A 400 A breaker is screwed to a sheet-steel shelf that reaches inward from a rail. Design the leg that props this shelf part of the way along.

- Datum: the leg's M5 screw, on the rail's flat ledge. The thread is in the ledge.
- The shelf's underside is 86.5 mm above the ledge, its top 89 mm.
- Leg and shelf are joined for good at two points, 51 mm inward of the screw and 22 mm apart across the shelf. Each joint marks a 14 mm circle.
- The shelf springs from the rail 42.5 mm outward of the screw. The breaker's fixings are 107 mm inward, with 8.7 mm nuts under the shelf.
- Tabs on the rail begin 21 mm outward of the screw, 21.5 mm above the ledge.
- The breaker weighs 80 N, which acts down the building's wall, across the shelf.
- The screw is driven with the shelf in place. Indoors; 2,000 a year.

Unpropped, the shelf would overhang 150 mm from the rail to the breaker's fixings. The leg's upright stands 32 mm inward of its screw and cuts that to 75 mm.

It is a Z, laser-cut and folded from 4 mm galvanised steel, and spot-welded to the shelf. The foot points outward and the top flange inward. This leaves the space over the screw open up to the shelf, and brings the welds nearer the breaker. The flange ends 92 mm inward, 10.6 mm short of the breaker's nuts. The toe ends 10 mm outward, clear of the rail's tabs.

The leg is 45 mm wide. Two 14 mm weld marks at 22 mm then keep 4.5 mm from its edges. The width also steadies it against the breaker's weight: if the leg took all of it at shelf height, 80 x 89 = 7.1 N m over half the width would pull 316 N on the M5 screw.

CAD program (build123d, mm):

```python
"""Bracket leg. Spot-welded under the breaker's shelf. Origin: its screw hole, on the rail's ledge; +x is outward."""

from itertools import pairwise
from build123d import *

CLEARANCE = {4: 4.5, 5: 5.5, 6: 6.6, 8: 9, 10: 10.5}  # ISO 273 holes, by screw
FIXING_THREAD = 5
BEND_R = 2
FRAME_T = 2.5
SHELF_Z = 101  # of the rail's ledge
SHELF_HOLE_X = 182
BRACKET_T = FRAME_T
SINGLE_Z = 190
LEG_T, LEG_W, LEG_X, LEG_FLANGE, LEG_TOE = 4, 45, 150, 60, 10


def fold(plane, line, t, r=BEND_R):
    """Section of a folded sheet: line is its middle, t its thickness, r the inside radius."""
    points = [Vector(p) for p in line]
    ways = [(b - a).normalized() for a, b in pairwise(points)]
    normals = [Vector(-w.Y, w.X) for w in ways]
    mitres = [normals[0], *((m + n) / (1 + m.dot(n)) for m, n in pairwise(normals)), normals[-1]]
    turns = [a.cross(b).Z for a, b in pairwise(ways)]
    faces = {side: [p + m * (side * t / 2) for p, m in zip(points, mitres)] for side in (1, -1)}
    with BuildSketch(plane) as section:
        with BuildLine():
            Polyline(*faces[-1], *reversed(faces[1]), close=True)
        make_face()
        for side, knees in faces.items():
            for knee, turn in zip(knees[1:], turns):
                fillet(section.vertices().sort_by_distance(knee)[0], r if side * turn > 0 else r + t)
    return section.sketch


t, x, high = LEG_T / 2, LEG_X - SHELF_HOLE_X, SINGLE_Z - BRACKET_T - SHELF_Z
with BuildPart() as leg:
    extrude(fold(Plane.XZ, [(LEG_TOE, t), (x, t), (x, high - t), (x - LEG_FLANGE, high - t)], LEG_T, LEG_T), LEG_W / 2, both=True)
    Hole(CLEARANCE[FIXING_THREAD] / 2)

result = leg.part
```
